Please design the upright plate that carries one gearmotor of a hanging four-arm robot. We need 4 a year, all alike, for indoor use.

Datum: x outward from the robot's centre, y from the output axis toward the platform, z from the arm's side to the motor's. The output axis is at x = 129, and a 55 mm drum turns on it through the plate. The arm sweeps 1 mm off the z = 0 face. Two 13 mm motor lugs with M4 screws sit at (93.0, 20.4) and (166.9, 16.5). The inner lug enters the plate by 1.5 mm; the outer one sits in a cupped 16 mm washer with a 13 x 1.5 mm spigot. Lug pitch scatters by 0.2 mm. Stall torque is 10 N m.

The four plates form a pinwheel: this one's end is at x = -6, and the next one's end butts on z = 0 from x = 6 outward. The frame holds M5 screws at (180, 14), 10 N each. A cable box lies against y = 0, with an M3 screw at x = 26. Two 2.2 mm leads cross at (47, 56). Stay within x = 200 and y = 75.

The plate locates a motor, takes its torque and joins squarely to its neighbours. I mill it from cast nylon sheet, 10 mm thick and 65 high. The hanging load bends it at the joint by 10 N x 174 mm, only 0.25 MPa. A stalled motor adds 10 N m. Even if the 36.5 mm left beside the notch took all 11.7 N m, it would see 5.3 MPa, and damp cast nylon yields at about 50.

The edge at y = 0 lies on the output axis, so the drum needs just an open notch of radius 28.5, 1 mm clear. The inner lug gets a round seat of 13.3 and locates the motor. The washer's seat is a slot, 13.1 wide and 14.5 long along the lugs' pitch. Both bear the torque, 10 / 0.074 = 135 N each; the slot lets the pitch vary.

Each butt joint has two M5 screws, at heights 10 and 55, and two blind 4 mm dowels that square it. The end's threads are 12 deep. The hanging hole is tapped, because the arm sweeps the side where a nut would sit. A 5 mm hole passes both leads.

CAD program (FreeCAD, mm):

```python
"""Base plate. x outward from the robot's centre, y from the shoulder axis toward the platform, z from the arm's side to the motor's.

Drawn with y up; at work the robot hangs, and y points down.
"""

import math
import FreeCAD as App
import Part
from FreeCAD import Vector

SHOULDER_R = 129  # centre to each shoulder axis
PLATE_T, PLATE_H, PLATE_REACH = 10, 65, 190
PLATE_CORNER_R, PLATE_EDGE = 55, 0.5
TOE_RISE = 4  # the lower edge stands higher outside the notch
NOTCH_R = 28.5
ARM_GAP = 1
HANG_THREAD, HANG_AT = 5, (180, 14)  # tapped, since the arm sweeps the side where a nut would be; a hanger's 9 mm spacer clears the lug washer
LEAD_HOLE, LEAD_AT = 5, (47, 56)
CROSS_SCREW_HEIGHTS = (10, 55)
CROSS_TAP_DEPTH, CROSS_DRILL_DEPTH = 12, 14.5
CROSS_DOWEL_HEIGHTS = (19, 46)  # two blind dowels square each butt joint
SEAT_DEPTH, SEAT_PLAY = 1.5, 0.3  # round seats, in the plate and in the lug washer, for lugs that are moulded to +-0.1
SLOT_PLAY, SLOT_TRAVEL = 0.1, 1.4  # the washer floats along the lugs' pitch, which scatters by 0.2 and swells by 0.4 in the plate
BRACKET_TAP_DEPTH = 7.5
BRACKET_DRILL_DEPTH = 9.5
CLEAR = {2.5: 2.9, 3: 3.4, 4: 4.5, 5: 5.5}
TAP_DRILL = {2.5: 2.05, 3: 2.5, 4: 3.3, 5: 4.2}
EDGE = 0.3  # lead-in and edge break
MOTOR_TILT = -3
LUG_X = 37
LUG_Y = 18.5
LUG_D = 13
BOX_SCREW_X = 26
DOWEL_D = 4
DOWEL_L = 12
DOWEL_ROOM = 0.5
ARM_T = 10


def sin(degrees):
    return math.sin(math.radians(degrees))


def cos(degrees):
    return math.cos(math.radians(degrees))


PLATE_OFFSET = ARM_T / 2 + ARM_GAP  # puts each arm in a plane through the centre
CROSS_SCREW_X = PLATE_OFFSET + PLATE_T / 2
LUG_HOLES = [(SHOULDER_R + s * LUG_X * cos(MOTOR_TILT) - LUG_Y * sin(MOTOR_TILT), s * LUG_X * sin(MOTOR_TILT) + LUG_Y * cos(MOTOR_TILT)) for s in (-1, 1)]
SEAT_D, SLOT_W = LUG_D + SEAT_PLAY, LUG_D + SLOT_PLAY


def drilled(origin, direction, d, drill_depth, tap_depth):
    """A tapped hole that runs from the origin along the direction; the drill's point in the plate's end just breaks into the cross screws' holes, which does no harm."""
    core = TAP_DRILL[d] / 2
    thread = Part.makeCylinder(d / 2, tap_depth, origin, direction)
    drill = Part.makeCylinder(core, drill_depth - tap_depth, origin + direction * tap_depth, direction)
    point = Part.makeCone(core, 0, 0.6 * core, origin + direction * drill_depth, direction)
    return thread.multiFuse([drill, point]).removeSplitter()


def through_hole(d, at):
    return Part.makeCylinder(d / 2, PLATE_T, Vector(at[0], at[1], 0))


def plate_outline():
    notch_start = Vector(SHOULDER_R - NOTCH_R, 0, 0)
    notch_end = Vector(SHOULDER_R + math.sqrt(NOTCH_R**2 - TOE_RISE**2), TOE_RISE, 0)
    toe = Vector(PLATE_REACH, TOE_RISE, 0)
    corner = Vector(PLATE_REACH - PLATE_CORNER_R, PLATE_H - PLATE_CORNER_R, 0)
    corner_start = corner + Vector(PLATE_CORNER_R, 0, 0)
    corner_end = corner + Vector(0, PLATE_CORNER_R, 0)
    top_left = Vector(-PLATE_OFFSET, PLATE_H, 0)
    bottom_left = Vector(-PLATE_OFFSET, 0, 0)
    edges = [
        Part.LineSegment(bottom_left, notch_start),
        Part.Arc(notch_start, Vector(SHOULDER_R, NOTCH_R, 0), notch_end),
        Part.LineSegment(notch_end, toe),
        Part.LineSegment(toe, corner_start),
        Part.Arc(corner_start, corner + Vector(cos(45), sin(45), 0) * PLATE_CORNER_R, corner_end),
        Part.LineSegment(corner_end, top_left),
        Part.LineSegment(top_left, bottom_left),
    ]
    return Part.Face(Part.Wire([e.toShape() for e in edges]))


def slot_outline():
    """The lug washer's seat: close across the lugs' pitch, where the torque bears, and free along it."""
    a, r = SLOT_TRAVEL / 2, SLOT_W / 2
    edges = [
        Part.LineSegment(Vector(-a, -r, 0), Vector(a, -r, 0)),
        Part.Arc(Vector(a, -r, 0), Vector(a + r, 0, 0), Vector(a, r, 0)),
        Part.LineSegment(Vector(a, r, 0), Vector(-a, r, 0)),
        Part.Arc(Vector(-a, r, 0), Vector(-a - r, 0, 0), Vector(-a, -r, 0)),
    ]
    outline = Part.Face(Part.Wire([e.toShape() for e in edges]))
    x, y = LUG_HOLES[1]
    outline.Placement = App.Placement(Vector(x, y, PLATE_T - SEAT_DEPTH), App.Rotation(Vector(0, 0, 1), MOTOR_TILT))
    return outline


plate = plate_outline().extrude(Vector(0, 0, PLATE_T))
plate = plate.makeChamfer(PLATE_EDGE, [e for e in plate.Edges if e.BoundBox.ZLength < 0.01])

holes = [through_hole(HANG_THREAD, HANG_AT), through_hole(LEAD_HOLE, LEAD_AT)]
holes += [through_hole(4, at) for at in LUG_HOLES]
plate = plate.cut(holes)

round_seat = Part.makeCylinder(SEAT_D / 2, SEAT_DEPTH, Vector(LUG_HOLES[0][0], LUG_HOLES[0][1], PLATE_T - SEAT_DEPTH))
slot_seat = slot_outline().extrude(Vector(0, 0, SEAT_DEPTH))
plate = plate.cut([round_seat, slot_seat]).removeSplitter()
seat_rims = [
    e
    for e in plate.Edges
    if e.BoundBox.ZMin > PLATE_T - 0.01
    and any((e.CenterOfMass - Vector(x, y, PLATE_T)).Length < SEAT_D / 2 for x, y in LUG_HOLES)
]
plate = plate.makeChamfer(EDGE, seat_rims)

plate = plate.cut([through_hole(CLEAR[5], (CROSS_SCREW_X, y)) for y in CROSS_SCREW_HEIGHTS])
for y in CROSS_SCREW_HEIGHTS:
    plate = plate.cut(drilled(Vector(-PLATE_OFFSET, y, PLATE_T / 2), Vector(1, 0, 0), 5, CROSS_DRILL_DEPTH, CROSS_TAP_DEPTH))
for y in CROSS_DOWEL_HEIGHTS:
    plate = plate.cut(Part.makeCylinder(DOWEL_D / 2, DOWEL_L / 2 + DOWEL_ROOM, Vector(CROSS_SCREW_X, y, 0)))
    end = Vector(DOWEL_L / 2 + DOWEL_ROOM - PLATE_OFFSET, y, PLATE_T / 2)
    dowel = Part.makeCylinder(DOWEL_D / 2, DOWEL_L, end - Vector(DOWEL_L, 0, 0), Vector(1, 0, 0))
    point = Part.makeCone(DOWEL_D / 2, 0, 0.3 * DOWEL_D, end, Vector(1, 0, 0))
    plate = plate.cut(dowel.fuse(point))
plate = plate.cut(drilled(Vector(BOX_SCREW_X, 0, PLATE_T / 2), Vector(0, 1, 0), 3, BRACKET_DRILL_DEPTH, BRACKET_TAP_DEPTH))

result = plate.removeSplitter()
Part.show(result)
```
